- Top fitting of a telescopic light stand. Lights drop onto it, and small accessories screw on top.
- Below: steel tube, 16 mm outside, 14.8 mm bore. The fitting must stay in it for good.
- When the column is lowered, the fitting must land on the top collar, a ring of 16.3 mm bore and 22 mm outside.
- Above: the usual 5/8 inch lamp socket, here 16.2 mm bore and 25.5 mm deep. An M5 screw enters from the side, 17 mm above the socket's lower face, and must stop the lamp lifting off.
- Top thread: 1/4-20 UNC, male. It passes a 7.4 mm hole in the socket and must end less than 32 mm above the socket's lower face, to clear the lamp at full tilt.
- Loads: 35 N down, 3 N m bending.
- 100,000 a year.

I turn it in one piece from 6061-T6 aluminium bar, since every face is round. The 20 mm shank is knurled and 14.88 mm across, a press fit in the 14.8 mm bore.

A 19 mm flange, 2 mm thick, does two jobs: the lamp's socket rests on it, and it lands on the collar when the column goes down.

The body is 15.9 mm in diameter and 25 mm high, so the socket seats on the flange and not on the body's end. A waist of 13 mm, 8 mm wide and centred 17 mm above the flange, takes the screw's tip. Its shoulder holds the lamp down even if the screw works a little loose. Bending there is 3,000 N mm / 216 mm³ = 14 MPa, far below yield.

The 6.5 mm stud ends 31.5 mm above the flange, with a 2 mm relief at its root for the threading tool.

The part in CadQuery (millimetres):

```python
"""Spigot. z = 0 is the flange's underside, on the tube's end; the socket's lower face is at z = 2."""

import cadquery as cq

UNC = 6.35
UNC_RELIEF = 4.7
RELIEF_W = 2
TUBE_D = (25.4, 22, 19, 16)
TUBE_WALL = (0.8, 0.6, 0.6, 0.6)  # the column's tubes from the bottom up; the last takes the shank
SPIGOT_D = 15.9  # 5/8 inch light-stand spigot
SPIGOT_H, SPIGOT_STUD, SPIGOT_SHANK, WAIST_D, WAIST_W = 25, 6.5, 20, 13, 8
FLANGE_D, FLANGE_T = 19, 2
SOCKET_SCREW_Z = 17


def spin(points):
    """Revolves a half section of (radius, z) points about z."""
    return cq.Workplane("XZ").polyline(points).close().revolve(360, (0, 0, 0), (0, 1, 0))


def stud(z, length):
    """Half section of a 1/4-20 stud with its relief, from a shoulder at z to its tip."""
    way = 1 if length > 0 else -1
    return [(UNC_RELIEF / 2, z), (UNC_RELIEF / 2, z + way * RELIEF_W), (UNC / 2, z + way * RELIEF_W),
            (UNC / 2, z + length - way * 0.8), (UNC / 2 - 0.8, z + length), (0, z + length)]


SHANK_R = TUBE_D[3] / 2 - TUBE_WALL[3] + 0.04  # knurled, and drawn smooth
WAIST_Z = FLANGE_T + SOCKET_SCREW_Z - WAIST_W / 2

r, top = SPIGOT_D / 2, FLANGE_T + SPIGOT_H
spigot = spin([(0, -SPIGOT_SHANK), (SHANK_R - 0.5, -SPIGOT_SHANK), (SHANK_R, 1.5 - SPIGOT_SHANK), (SHANK_R, 0), (FLANGE_D / 2, 0),
               (FLANGE_D / 2, FLANGE_T), (r, FLANGE_T), (r, WAIST_Z), (WAIST_D / 2, WAIST_Z), (WAIST_D / 2, WAIST_Z + WAIST_W),
               (r, WAIST_Z + WAIST_W), (r, top - 1), (r - 1, top), *stud(top, SPIGOT_STUD)])

result = spigot
```
